Your part joins an encoder's glass disc to the end of a motor shaft. Datum is the shaft's end face; plus is away from the motor.

The shaft's last 4.2 mm is 5.995 mm across, with an M2.5 thread in its end for an M2.5 x 8 cap screw. A shim of about 0.3 mm goes on the end face to set the disc's height. The glass is 30 mm across and 0.8 thick, with an 8.3 mm bore; its underside belongs at +1.55, and its track has to be centred to 0.005 mm before the glue cures. A circuit board with a 9 mm bore lies at +3.8 to +5.0. A cover closes at +8.3. Below the glass, stay within radius 9. With the board fitted, someone must be able to turn the disc into phase and then lock it. It spins at 5,000 r/min; 3,000 a year.

The disc has to be turned and clamped after the board is on, so the hub reaches out through the board. I turn it from 6061 bar in two chuckings, light and true, and mill two flats.

A 6 mm bore, 4 mm deep, fits the shaft and rests on the shim. Above it a floor 2.2 mm thick takes the screw, whose head sits in a 5 mm well. Loosened, the hub turns; tightened, it is locked.

The glass lies on a 14 mm flange, 1.2 mm thick. The neck through it is 8 mm, which leaves 0.15 mm all round for centring the track before the glue sets.

The neck ends at +6.8. It has 0.5 mm to the board's bore, stands 1.8 mm out of the board and stays 1.5 mm under the cover. Flats 7 mm apart and 1.5 mm long lie wholly above the board, for a thin spanner.

The model, in CadQuery:

```python
"""Disc hub: its open end is z = 0, and the shaft's end face lies at z = 3.7. Names in _AT are depths behind the motor's mounting face."""

import cadquery as cq

LEAD_IN = 0.3  # on bores, spigots and shaft ends
CLEAR = {2: 2.3, 2.5: 2.9, 3: 3.4, 4: 4.5}
SHAFT_END_AT = 73.7
BOARD_AT = 77.5
DETECTOR_T = 1.2
READING_GAP = 0.25
GLASS_T = 0.8
GLASS_AT = BOARD_AT - DETECTOR_T - READING_GAP - GLASS_T
DISC_HUB_D, DISC_HUB_FLANGE, DISC_HUB_FLANGE_T, DISC_HUB_BORE, DISC_SCREW_AT, DISC_SCREW_ROOM = 10, 14, 1.2, 6, 76.2, 5
DISC_NECK_D, DISC_FLATS, DISC_FLATS_L, DISC_HUB_END_AT = 8, 7, 1.5, 80.5  # the neck stands through the board, where a spanner turns it
DISC_HUB_AT = 70
SHIM_T = 0.3
DISC_HUB_DEPTH = SHAFT_END_AT + SHIM_T - DISC_HUB_AT

glass, seat, end, floor = GLASS_AT - DISC_HUB_AT, DISC_SCREW_AT - DISC_HUB_AT, DISC_HUB_END_AT - DISC_HUB_AT, DISC_HUB_DEPTH
neck, room = DISC_NECK_D / 2, DISC_SCREW_ROOM / 2

hub = (
    cq.Workplane("XZ")
    .polyline([
        (DISC_HUB_BORE / 2 + LEAD_IN, 0),
        (DISC_HUB_D / 2, 0),
        (DISC_HUB_D / 2, glass - DISC_HUB_FLANGE_T),
        (DISC_HUB_FLANGE / 2, glass - DISC_HUB_FLANGE_T),
        (DISC_HUB_FLANGE / 2, glass),
        (neck, glass),
        (neck, end - LEAD_IN),
        (neck - LEAD_IN, end),
        (room, end),
        (room, seat),
        (CLEAR[2.5] / 2, seat),
        (CLEAR[2.5] / 2, floor),
        (DISC_HUB_BORE / 2, floor),
        (DISC_HUB_BORE / 2, LEAD_IN),
    ])
    .close()
    .revolve(360, (0, 0, 0), (0, 1, 0))
)
flats = (
    cq.Workplane("XY", origin=(0, 0, end))
    .pushPoints([(DISC_FLATS, 0), (-DISC_FLATS, 0)])
    .rect(DISC_FLATS, DISC_NECK_D)
    .extrude(-DISC_FLATS_L)
)

result = hub.cut(flats)
```
